This small door covers the charge socket in the nose of an outdoor robot and keeps rain out of it. Staff open it by hand, daily. All depths are from the hinge pin's axis.

- Opening: 64 x 66 mm, corners 10 mm.
- Pin: 3 mm, upright, 19 mm to one side of the opening's centre, between two bosses 66 mm apart.
- Socket: collar of 26 mm diameter in the centre, its face 3 mm inward. A 4 mm foam ring on the flap should be squeezed by a quarter.
- A 6 x 3 mm magnet in the frame, flush with the pin's axis, 26 mm from the centre on the far side.
- The flap opens 90 degrees. A block beside the pin, from 8 to 16 mm inward, may serve as its stop; it begins level with the pin's axis and reaches toward the centre.
- The robot's face is 7 mm outward, but curves in to 5.5 mm at the opening's lower edge; nothing may stand out of it.
- Needed: 50 a year.

With the pin inside the opening, the flap has a short heel that swings inward. I use it as the stop: open at 90 degrees, it lies against the block beside the pin.

The back of the flap lies in the plane of the pin's axis. From there to the socket are 3 mm, so the 4 mm ring is squeezed by 1. The magnet pulls 45 mm from the pin and the ring pushes at 19, which gives the magnet more than twice the lever.

The plate is 62 x 64 x 4.5 mm, 1 mm clear all round when shut, and behind the robot's face. As it turns, though, a square front edge on the heel would sweep a radius of 12.8 mm, and the opening's side is 13 mm from the pin: the pin's play of 0.2 mm would use that gap up, and the heel could scrape. So this edge has a 2 mm chamfer, which leaves 0.7 mm, or 0.5 with the play. The heel's rounded corners come nearly as close and need it too, so it runs round the whole face. A 3 mm pocket for the magnet leaves 1.5 mm in front of it, and 1 mm toward the chamfer. The 8 mm hinge barrel is 65.4 mm long, for 0.3 mm of play at each boss, with a 3.4 mm hole for the pin. A groove in the face would give a fingernail no hold, as its walls would lie along the pull. So there is a notch for a fingertip: in the free edge, 12 mm deep and 18 mm high, starting 7 mm below the centre. It stays clear of the magnet and of the ring, which still seals the socket.

It is printed in PA12 and painted, as barrel, pocket and notch then need no tool.

The model, in build123d:

```python
"""Flap, drawn shut in the robot's coordinates: z is up and -y outward.
The opening's centre is at x = 0, z = 209, and the pin's axis at x = -19, y = -442."""

from build123d import *

X, Y, Z = Vector(1, 0, 0), Vector(0, 1, 0), Vector(0, 0, 1)
CUT = Mode.SUBTRACT
FLAP = (62, 64)
FLAP_Z = 209
FLAP_PIVOT = (-19, -442)


def place(at, z=Z, x=None):
    """A frame at a point, with its z along a direction."""
    z = Vector(z).normalized()
    return Plane(at, x_dir=x or (X if abs(z.X) < 1e-9 else Z.cross(z)), z_dir=z).location


def rod(at, way, d, length, mode=Mode.ADD):
    with Locations(place(at, way)):
        Cylinder(d / 2, length, align=(Align.CENTER, Align.CENTER, Align.MIN), mode=mode)


def rounds(points, d, z0, z1, mode=Mode.ADD):
    with Locations(*[(p[0], p[1], (z0 + z1) / 2) for p in points]):
        Cylinder(d / 2, abs(z1 - z0), mode=mode)


def holes(points, d, z0, z1):
    rounds(points, d, z0, z1, CUT)


def prism(sketch, z0, z1, mode=Mode.ADD, plane=Plane.XY):
    extrude(plane.offset(z0) * sketch, z1 - z0, dir=plane.z_dir, mode=mode)


def window(size, radius=None, grow=0, at=(0, 0)):
    """A rounded rectangle; without a radius its ends are half round."""
    w, h = size[0] + 2 * grow, size[1] + 2 * grow
    with BuildSketch() as s:
        with Locations(at):
            if radius:
                RectangleRounded(w, h, radius + grow)
            elif w == h:
                Circle(w / 2)
            else:
                SlotOverall(w, h)
    return s.sketch


def flap_window(grow):
    return window(FLAP, 9, grow, (0, FLAP_Z))


with BuildPart() as p:
    prism(flap_window(0), -FLAP_PIVOT[1], 4.5 - FLAP_PIVOT[1], plane=Plane.XZ)
    chamfer(p.edges().group_by(Axis.Y)[0], 2)  # lets the heel and its rounded corners turn in the opening
    rounds([FLAP_PIVOT], 8, FLAP_Z - 32.7, FLAP_Z + 32.7)
    prism(window((24, 18), 6, at=(31, FLAP_Z - 16)), 440, 460, CUT, Plane.XZ)  # fingertip notch, half of it outside the free edge
    rod((26, FLAP_PIVOT[1], FLAP_Z), -Y, 6.2, 3, CUT)  # magnet
    holes([FLAP_PIVOT], 3.4, FLAP_Z - 40, FLAP_Z + 40)

result = p.part
```
